A gearmotor hangs under the 6 mm web of a channel beam that is open at the top and 90 mm wide inside, and its M8 bolts come up from below where the conveyor above leaves no room for a spanner. A strip gives thread to two of these bolts, 104 mm apart in a row 10 mm from the nearer flange, whose ends rise 9.4 mm above the web; tension screws cross 16 mm above the web. Weight and overhang pull each bolt on the motor's side with about 52 + 162 = 214 N, the bolts are loosened whenever the drive belt is tensioned, and 400 strips a year serve in dry indoor air.

Because nobody can hold a nut inside the beam, the thread has to be fixed there. One strip for two bolts is easier to place than two loose nuts, and a tightened bolt cannot turn it.

The bar is 16 × 8 mm. Its thickness gives 8 / 1.25 = 6.4 turns of M8, against 4.8 in the web alone. The bolts still come 1.4 mm through, so every turn is used, and the tension screws pass 8 mm above the strip. The width leaves 4 mm of steel on either side of the thread and 2 mm between strip and flange.

At 120 mm long, the strip has the same 4 mm beyond each thread. It is sawn from S235 flat bar, which welds readily to the beam, and drilled and tapped right through at 104 mm. Then it is tumbled to remove burrs, so that it lies flat on the web.

The model, in CadQuery:

```python
"""Mount nut strip."""

import cadquery as cq

NUT_STRIP, MOUNT_STRIP_L = (16, 8), 120  # the bar's width and thickness, and the strip's length
MOUNT_BOLTS = (70, 104)


def nut_strip(length, places):
    """Along x about the origin, standing on z = 0."""
    return (
        cq.Workplane("XY")
        .box(length, *NUT_STRIP, centered=(True, True, False))
        .faces(">Z")
        .workplane()
        .pushPoints([(x, 0) for x in places])
        .hole(8)  # M8
    )


result = nut_strip(MOUNT_STRIP_L, [s * MOUNT_BOLTS[1] / 2 for s in (-1, 1)])
```
